A transformer's secondary carries the line current of a whole workshop, up to 285 A, and starts at the bottom of its coil, while the busbars arrive above the top. A lead must join the two, 900 a year. The lowest turn is 12.5 mm high and has a flat for brazing, 94 mm from the coil's axis. The other 13 turns lie above it in the same plane, bare enough to be shorted by a touch and up to 44 V apart from it; the coil is 260 mm high. Above the coil, an insulating end plate reaches 98 mm from the axis, and then a terminal board has its outer face at 109 mm. There a busbar 25 mm wide is bolted on with M10, 415 mm above the bottom of the coil. Cooling is by still, warm air.

A straight bar from the lowest turn would lie against all the others and short the winding. The lead therefore touches only the turn it belongs to. Its straight foot is about as long as that turn is high, and then the bar steps out 15 mm at 45°. From there it rises with 15 mm of air to the winding and 11 mm to the end plate, and comes to lie flat on the terminal board without any further bend.

I use copper bar of 25 × 5 mm, as wide as the busbar it meets: 285 A/125 mm² = 2.3 A/mm². Its temperature rise in still air is to be tested. Two bends on a bar bender make the step, with an inside radius of 5 mm.

The 11 mm hole for the M10 bolt lies 12.5 mm from the end, so that lead and busbar overlap on a square of 25 mm. Silver plating keeps the resistance of this warm joint low.

The part in FreeCAD (millimetres):

```python
"""Start lead. The origin lies on the coil's axis, at half the coil's height; z points up."""

import math
import FreeCAD as App
import Part
from FreeCAD import Vector

SER_STEPS = ((110, 48), (85, 84), (50, 108))
SER_STACK = SER_STEPS[-1][1]
SECONDARY_STRIP = (12.5, 4)
SER_CLAMP_W = 45
WINDING_H = 260
LEAD_PAD_Y = 94
BOARD_T = 10
LEAD_BOLT_Z = 285
BOARD_FACE = SER_STACK / 2 + SER_CLAMP_W + BOARD_T
BAR_W, BAR_T, BAR_END = 25, 5, 12.5
CLEAR = {3: 3.4, 4: 4.5, 5: 5.5, 6: 6.6, 8: 9, 10: 11, 12: 13.5}


def bar_radius(pivot, face, width, thick):
    """Centre-line radius of a bend: inside it has one width on edge, and one thickness flat."""
    return 1.5 * (width if abs(pivot.dot(face)) > 0.5 else thick)


def secondary_lead_route(pad_z):
    """From its pad, which is brazed on the end turn alone, stepped out at 45 degrees, up to the terminal board."""
    pad, board = LEAD_PAD_Y + BAR_T / 2, BOARD_FACE + BAR_T / 2
    knee = pad_z + SECONDARY_STRIP[0] + 3
    return [(0, pad, pad_z), (0, pad, knee), (0, board, knee + board - pad), (0, board, LEAD_BOLT_Z + BAR_END)]


START_LEAD_ROUTE = secondary_lead_route(-WINDING_H / 2)
LEAD_HOLE = ((0, BOARD_FACE + BAR_T / 2, LEAD_BOLT_Z), (0, 1, 0), 10)
route = START_LEAD_ROUTE
face = Vector(0, 1, 0)
width = BAR_W
thick = BAR_T


def edges_at(shape, points):
    """Edges whose centres lie at the given points."""
    return [e for e in shape.Edges if any(e.CenterOfMass.distanceToPoint(p) < 0.001 for p in points)]


# Side profile with mitred corners, extruded across the width
start, knee, step, end = [Vector(*point) for point in route]
square = face * (thick / 2)
mitre = Vector(0, thick / 2, -thick / 2 * math.tan(math.radians(45 / 2)))
profile = Part.makePolygon([
    start - square, knee - mitre, step - mitre, end - square,
    end + square, step + mitre, knee + mitre, start + square,
    start - square,
])
profile.translate(Vector(-width / 2, 0, 0))
bar = Part.Face(profile).extrude(Vector(width, 0, 0))

# Bends, concentric inside and outside
radius = bar_radius(Vector(1, 0, 0), face, width, thick)
bar = bar.makeFillet(radius - thick / 2, edges_at(bar, [knee + mitre, step - mitre]))
bar = bar.makeFillet(radius + thick / 2, edges_at(bar, [knee - mitre, step + mitre]))

# Terminal bolt hole
at, axis, thread = LEAD_HOLE
at, axis = Vector(*at), Vector(*axis)
bar = bar.cut(Part.makeCylinder(CLEAR[thread] / 2, thick, at - axis * (thick / 2), axis))

result = bar
Part.show(result)
```
